- Two people carry a roof-washing robot by one of these at each end, in wet gloves.
- It stands out from an upright end wall. M6 screws come through the wall from behind at 120 mm centres, level with each other.
- Each foot sits in a round ferrule on the wall: 10.5 mm bore, 2 mm floor. The screws reach 8 mm beyond that floor.
- The robot's cover overhangs the wall by 25 mm, and its lower edge is 22.5 mm above the screws' axis. A fist needs about 25 mm all round the grip.
- The pull is upward, 300 N on each handle.
- Make 120 a year.

The cover's edge sets the reach. With the bar's axis 46 mm from the feet, plus the ferrule's floor, it lies 23 mm beyond the edge and 22.5 below it. That leaves √(23² + 22.5²) - 5 = 27 mm for the fist. At 35 mm reach only 20 would be left.

The feet's bores call for 10 mm rod, and the 120 mm centres leave 110 between the legs, room for a gloved hand. The pull acts across the handle's plane, so each leg bends at its root: 150 N x 46 mm = 6.9 N m. On the section left round the M6 thread that is 81 MPa, which 304 stainless carries easily.

One length of rod with two bends of 12 mm radius makes it, with no welds to rust. The ends are tapped 10 mm deep, so no screw shows from outside. It is polished, as hands hold it.

The model, in FreeCAD:

```python
"""Lifting handle. Stands out far enough for a fist to pass the cover's edge.

z points straight out from the wall, and x lies level. The feet end at z = 0, on the ferrules' floors, 2 mm off the wall.
"""

import FreeCAD as App
import Part
from FreeCAD import Vector

PITCH = {3: 0.5, 4: 0.7, 5: 0.8, 6: 1, 8: 1.25}
HANDLE_D = 10
HANDLE_SPAN = 120
LIFTING_HANDLE_H = 46
HANDLE_R = 12
HANDLE_TAP_L = 10
FLIP = App.Rotation(Vector(1, 0, 0), 180)


def tap_drill(d, pitch):
    return round((d - pitch) * 20) / 20


def drilled_depth(depth, pitch):
    return depth + 1.5 * pitch + 0.2


def tapped(d, depth, pitch=None):
    """What a blind tapped hole takes away below z = 0: thread, tap drill and its point."""
    pitch = pitch or PITCH[d]
    core, floor = tap_drill(d, pitch), -drilled_depth(depth, pitch)
    thread = Part.makeCylinder(d / 2, depth + 1, Vector(0, 0, -depth))
    drill = Part.makeCylinder(core / 2, -depth - floor, Vector(0, 0, floor))
    point = Part.makeCone(0, core / 2, 0.3 * core, Vector(0, 0, floor - 0.3 * core))
    return thread.multiFuse([drill, point]).removeSplitter()


def row(count, pitch):
    return [(k - (count - 1) / 2) * pitch for k in range(count)]


HANDLE_FEET = row(2, HANDLE_SPAN)
height = LIFTING_HANDLE_H

half = HANDLE_SPAN / 2
bend_z = height - HANDLE_R
handle = Part.makeCylinder(
    HANDLE_D / 2, HANDLE_SPAN - 2 * HANDLE_R, Vector(-half + HANDLE_R, 0, height), Vector(1, 0, 0)
)
pieces = []
for side in (-1, 1):
    pieces.append(Part.makeCylinder(HANDLE_D / 2, bend_z, Vector(side * half, 0, 0)))
    circle = Part.Circle(Vector(side * half, 0, bend_z), Vector(0, 0, 1), HANDLE_D / 2)
    face = Part.Face(Part.Wire(circle.toShape()))
    pieces.append(face.revolve(Vector(side * (half - HANDLE_R), 0, bend_z), Vector(0, -side, 0), 90))
handle = handle.multiFuse(pieces).removeSplitter()

for x in HANDLE_FEET:
    foot = App.Placement(Vector(x, 0, 0), FLIP)
    handle = handle.cut(tapped(6, HANDLE_TAP_L).transformed(foot.toMatrix()))

result = handle
Part.show(result)
```
